This shaft carries torque from a sealed gearbox out to the sprocket of an underwater crawler's track. Measure from the inboard face of the track's inner plate, inboard positive.

- Reducer: hollow output, bore 16, from 32 to 56, key 5 × 5 × 20.
- Two bearings 25 × 37 × 7, from 14 to 28. They go on from the sprocket end.
- Two lip seals for a 24 mm land, from -5.5 to 8.5. The shaft is pushed through them from inboard, sprocket end first.
- Sprocket: bore 20, from -52 to -8, key 6 × 6 × 32.
- Polymer bush, bore 20, from -73 to -56.5. The plate round it ends at -76.

Peak torque is 40 N m at up to 46 rpm. The belt pulls across the shaft with up to 1,500 N at -38. Outside is sea water at 1 MPa, which also pushes the shaft inboard. We need 40 a year.

The shaft lives half in sea water and half in a dry gearbox. I chose super duplex 1.4410, hard-chromed against wear by the seal lips. Stainless 316 pits in the still sea water under lips and bush, hard chrome is finely cracked and lets that water through, and a pitted land leaks into the gearbox. Super duplex withstands that water under the chrome and without it. It costs more and cuts more slowly, which matters little at 40 a year. Bearing, seal and sprocket seats are cut in one chucking, so they run true to each other.

The diameters follow the assembly. The seal land is 24, so the 25 mm bearings pass it without scratching it. They stop on a 28 mm shoulder, and a circlip holds them from outside; it also takes the water's push of 1 MPa × 452 mm² = 452 N. A 15 degree ramp leads up to the seal land, but it starts at 23 from a square edge, and lips for a 24 mm shaft need a start at 21.5 or less. The edge stays at 23, because it is also the sprocket's shoulder. So the shaft goes in with a greased plastic sleeve on its sprocket seat, pushed up to that edge: bore 20, outside 23.2 to cover the edge, tapered to 21 at its nose. It opens the lips, and is then drawn off outward. One sleeve serves every shaft.

The sprocket seat is 19.95 and the bush end 19.85, which leaves the wet bush running room. A second circlip groove keeps the sprocket on.

Torsion is highest in the 16 mm end: 40 N m gives about 50 MPa, before the keyway's notch. Belt pull bends the sprocket seat with 28 N m, about 36 MPa.

CAD program (build123d, mm):

```python
"""Drive shaft, of super duplex 1.4410 with a hard-chromed seal land. A fitting sleeve on the sprocket seat leads it through the seals."""

import math
from collections import namedtuple
from functools import cache
from build123d import *

SEAL_RAMP = 15  # degrees, the ramps up to the seal land and the bearing seat
SLIP = 0.05  # off the diameter of a shaft or spigot that slides in
RUNNING = 0.15  # off the diameter of an axle in wet plastic bushes
PLATE_T = 6
PLATE_GAP = 64
SHAFT_D = 20
KEY_Z = -30
REDUCER_Z = 32
DRIVE_BEARING_Z = 14
DRIVE_LAND_D = 24
OUTPUT_KEY_Z = 43
SPROCKET_Z = -8
SPROCKET_RECESS_Z = -52
X = Vector(1, 0, 0)
Z = Vector(0, 0, 1)


def tan(degrees):
    return math.tan(math.radians(degrees))


def ramp(large_d, small_d):
    """The length of the lead-in from one diameter to the other."""
    return (large_d - small_d) / 2 / tan(SEAL_RAMP)


def on(point, z, x=None):
    return Location(Plane(point, x_dir=x, z_dir=z))


def outline(points, plane=Plane.XY):
    """A closed polygon. A third number at a corner is its chamfer, or its radius if negative."""
    with BuildSketch() as sketch:
        with BuildLine():
            Polyline(*[p[:2] for p in points], close=True)
        make_face()
        for p in points:
            if len(p) > 2:
                corner = sketch.vertices().sort_by_distance((p[0], p[1], 0))[0]
                chamfer(corner, p[2]) if p[2] > 0 else fillet(corner, -p[2])
    face = sketch.face()
    return plane * (face if face.normal_at().Z > 0 else -face)


def half_section(points):
    """The section of a round piece, as (radius, z)."""
    return outline(points, Plane.XZ)


Keyway = namedtuple("Keyway", "width length shaft z depth hub")  # DIN 6885 A, toward +x
SPROCKET_KEY = Keyway(6, 32, SHAFT_D, KEY_Z, 3.5, 2.8)
OUTPUT_KEY = Keyway(5, 20, 16, OUTPUT_KEY_Z, 3, 2.3)


def key_seat(key):
    return on((key.shaft / 2 - key.depth, 0, key.z), X, Z)


def keyway_outline(key):
    with BuildSketch() as sketch:
        SlotOverall(key.length, key.width)
    return key_seat(key) * sketch.face()


SHAFT_OUT_Z = -2 * PLATE_T - PLATE_GAP
END_NOTCH = SPROCKET_KEY._replace(length=14, z=SHAFT_OUT_Z - 3)


def circlip_groove(radius, floor, face_z, width):
    """DIN 471, below the face that it holds."""
    return [(radius, face_z - width), (floor, face_z - width), (floor, face_z), (radius, face_z)]


BUSH_END_Z, DRIVE_LAND_Z = SPROCKET_RECESS_Z - 3.5, DRIVE_BEARING_Z - 5  # the bearings pass 0.5 clear of the seals' land
DRIVE_SHAFT = [(0, SHAFT_OUT_Z), ((SHAFT_D - RUNNING) / 2, SHAFT_OUT_Z, 1), ((SHAFT_D - RUNNING) / 2, BUSH_END_Z), ((SHAFT_D - SLIP) / 2, BUSH_END_Z + 0.5),
               *circlip_groove((SHAFT_D - SLIP) / 2, 9.5, SPROCKET_RECESS_Z, 1.3), ((SHAFT_D - SLIP) / 2, SPROCKET_Z), (DRIVE_LAND_D / 2 - 0.5, SPROCKET_Z),
               (DRIVE_LAND_D / 2, SPROCKET_Z + ramp(1, 0)), (DRIVE_LAND_D / 2, DRIVE_LAND_Z), (12.5, DRIVE_LAND_Z + ramp(25, DRIVE_LAND_D)),
               *circlip_groove(12.5, 11.95, DRIVE_BEARING_Z, 1.3), (12.5, DRIVE_BEARING_Z + 14),
               (14, DRIVE_BEARING_Z + 14), (14, REDUCER_Z - 1), ((OUTPUT_KEY.shaft - SLIP) / 2, REDUCER_Z - 1), ((OUTPUT_KEY.shaft - SLIP) / 2, 55, 0.5), (0, 55)]


@cache
def make_drive_shaft():
    with BuildPart() as shaft:
        revolve(half_section(DRIVE_SHAFT), Axis.Z)
        for key in (SPROCKET_KEY, OUTPUT_KEY, END_NOTCH):
            extrude(keyway_outline(key), 5, dir=X, mode=Mode.SUBTRACT)
    return shaft.part


result = make_drive_shaft()
```
